- Fixed outer gear of a 5:1 planetary stage, and part of the reducer's outer wall. Distances run from its front face toward the motor.
- Three planets: 27 teeth, module 1, 20°, on a 45 mm circle, 15.8 mm wide, centred at 14 mm. The sun has 18 teeth.
- Front neighbour: 86 mm outside; 75 mm spigot reaching in 5.7 mm; two 3 mm dowels on 81 mm, 5 mm proud, midway between screws.
- Rear neighbour: joint at 27.5 mm, 88 mm outside; 75 mm spigot reaching in 5.2 mm.
- Ten M3 screws on an 81 mm circle run through from rear to front.
- Both joints must centre the gears and keep grease in; the spigots carry O-rings.
- Torque: 115 N m from the planets, 143 N m at the front joint with the motor's reaction.
- The shop cannot grind teeth.
- 500 a year.

The planets and sun fix 72 teeth. With no gear grinder, a ring this thin cannot be quenched after cutting, because it would warp and stay so. It is therefore turned from 42CrMo4 tube already quenched and tempered, and runs at that hardness. Each planet pushes with 115/0.036/3 = 1.06 kN, or 67 N per mm of tooth width, which that steel can carry.

The teeth are broached. A broach must pull right through, so the registers at both ends are 75 mm, just wider than the 74.5 mm tooth roots. They and the faces are then ground with the piece held on its own flanks, so that the teeth run true to both neighbours.

The teeth are 16 mm long, between registers 6 and 5.5 mm deep. The outside steps from 86 mm at the front to 88 mm, to meet both neighbours. The screw holes leave 0.8 mm of wall at the narrow end, which only closes the hole.

The model, in CadQuery:

```python
"""Ring gear."""

from math import acos, cos, dist, pi, radians, sin, tan
import cadquery as cq

CLEARANCE = {3: 3.4, 4: 4.5, 5: 5.5, 6: 6.6, 8: 9, 10: 11}
EDGE = 0.5
FRONT_BEARING_WIDTH = 19
FRONT_ROOM = 4
REAR_BEARING_WIDTH = 15
REAR_ROOM = 3
NEEDLE_CAGE_WIDTH = 16  # K 10x13x16 on an h5 pin in a G6 bore
THRUST_WASHER_WIDTH = 1  # AS 1024
PRESSURE_ANGLE = radians(20)
FRONT_BEARING_Y = 74
RIB_Y = FRONT_BEARING_Y + FRONT_BEARING_WIDTH
REAR_BEARING_Y = RIB_Y + FRONT_ROOM + REAR_ROOM
SPACER_Y, SPACER_WIDTH = REAR_BEARING_Y + REAR_BEARING_WIDTH, 1.5  # ground to the width that gives 0.02 of preload
CARRIER_Y = SPACER_Y + SPACER_WIDTH
MODULE = 1
SUN_TEETH = 18
PLANET_TEETH = 27
RING_TEETH = SUN_TEETH + 2 * PLANET_TEETH
THINNING = 0.015  # of each tooth; the planets are gauged over pins, and picked to suit sun and ring
RING_TIPS, RING_ROOTS = MODULE * (RING_TEETH - 1.6), MODULE * (RING_TEETH + 2.5)
CHEEK = 7
WINDOW_Y, WINDOW_LENGTH = CARRIER_Y + CHEEK, NEEDLE_CAGE_WIDTH + 2 * THRUST_WASHER_WIDTH
PLATE_Y = WINDOW_Y + WINDOW_LENGTH
TEETH_Y, TEETH_END_Y = WINDOW_Y + THRUST_WASHER_WIDTH, PLATE_Y - THRUST_WASHER_WIDTH
SEAM_Y = 118.5
BARREL_STEP_Y = 121
BARREL_END_Y = 146
BARREL = 88
BARREL_NECK = 86
REGISTER = 75
RING_CIRCLE, RING_SCREWS, RING_FIRST, RING_SCREW_SIZE = 81, 10, 30, 3
RING_DOWEL, RING_DOWEL_LENGTH = 3, 10


def section(corners, origin=0):
    """Half section of a round piece as (radius, height) points, from corners by diameter. A corner's third value is its chamfer."""
    points = []
    for k, (d, z, *chamfer_size) in enumerate(corners):
        if not chamfer_size:
            points.append((d / 2, z - origin))
            continue
        for other in (corners[k - 1], corners[(k + 1) % len(corners)]):
            share = chamfer_size[0] / dist((d / 2, z), (other[0] / 2, other[1]))
            points.append(((d + (other[0] - d) * share) / 2, z + (other[1] - z) * share - origin))
    return points


def spur_outline(teeth, root, tip, thickness):
    """Involute teeth between two diameters, the first on +x. The root lies outside the base circle."""
    base = MODULE * teeth / 2 * cos(PRESSURE_ANGLE)
    start = root / 2

    def half_angle(radius):
        pressure = acos(base / radius)
        return thickness / (MODULE * teeth) + tan(PRESSURE_ANGLE) - PRESSURE_ANGLE - tan(pressure) + pressure

    def at(radius, angle):
        return (radius * cos(angle), radius * sin(angle))

    radii = [start + (tip / 2 - start) * (k / 5) ** 1.5 for k in range(6)]
    step, foot = 2 * pi / teeth, half_angle(start)
    outline = cq.Workplane("XY").moveTo(*at(start, -foot))
    for k in range(teeth):
        middle = step * k
        rising = [at(r, middle - half_angle(r)) for r in radii]
        falling = [at(r, middle + half_angle(r)) for r in reversed(radii)]
        outline = (
            outline
            .spline(rising[1:], includeCurrent=True)
            .threePointArc(at(tip / 2, middle), falling[0])
            .spline(falling[1:], includeCurrent=True)
            .threePointArc(at(start, middle + step / 2), at(start, middle + step - foot))
        )
    return outline.close()


def ring_opening():
    return spur_outline(RING_TEETH, RING_TIPS, RING_ROOTS, MODULE * pi / 2 + THINNING)


def ring_gear_section():
    return section([
        (REGISTER, SEAM_Y, EDGE), (BARREL_NECK, SEAM_Y), (BARREL, BARREL_STEP_Y), (BARREL, BARREL_END_Y, 0.3), (REGISTER, BARREL_END_Y, EDGE),
        (REGISTER, TEETH_END_Y), (RING_TIPS, TEETH_END_Y, EDGE), (RING_TIPS, TEETH_Y, EDGE), (REGISTER, TEETH_Y)], SEAM_Y)


def make_ring_gear():
    length = BARREL_END_Y - SEAM_Y
    top = cq.Workplane("XY", origin=(0, 0, length))
    underside = cq.Workplane(cq.Plane(origin=(0, 0, 0), xDir=(1, 0, 0), normal=(0, 0, -1)))
    dowel, dowel_depth = RING_DOWEL + 0.02, RING_DOWEL_LENGTH / 2 + 0.5
    dowel_first = -(RING_FIRST + 180 / RING_SCREWS)  # as seen from below

    ring = (
        cq.Workplane("XZ")
        .polyline(ring_gear_section())
        .close()
        .revolve(360, (0, 0), (0, 1))
        .cut(ring_opening().extrude(length))
    )
    ring = (
        ring.copyWorkplane(top)
        .polarArray(RING_CIRCLE / 2, RING_FIRST, 360, RING_SCREWS)
        .hole(CLEARANCE[RING_SCREW_SIZE], length)
    )
    # Reamed, with the drilled hole running on.
    ring = (
        ring.copyWorkplane(underside)
        .polarArray(RING_CIRCLE / 2, dowel_first, 360, 2)
        .cskHole(dowel, dowel + 2 * 0.3, 90, dowel_depth)
    )
    return (
        ring.copyWorkplane(underside)
        .polarArray(RING_CIRCLE / 2, dowel_first, 360, 2)
        .hole(RING_DOWEL - 0.1, dowel_depth + 1)
    )


result = make_ring_gear()
```
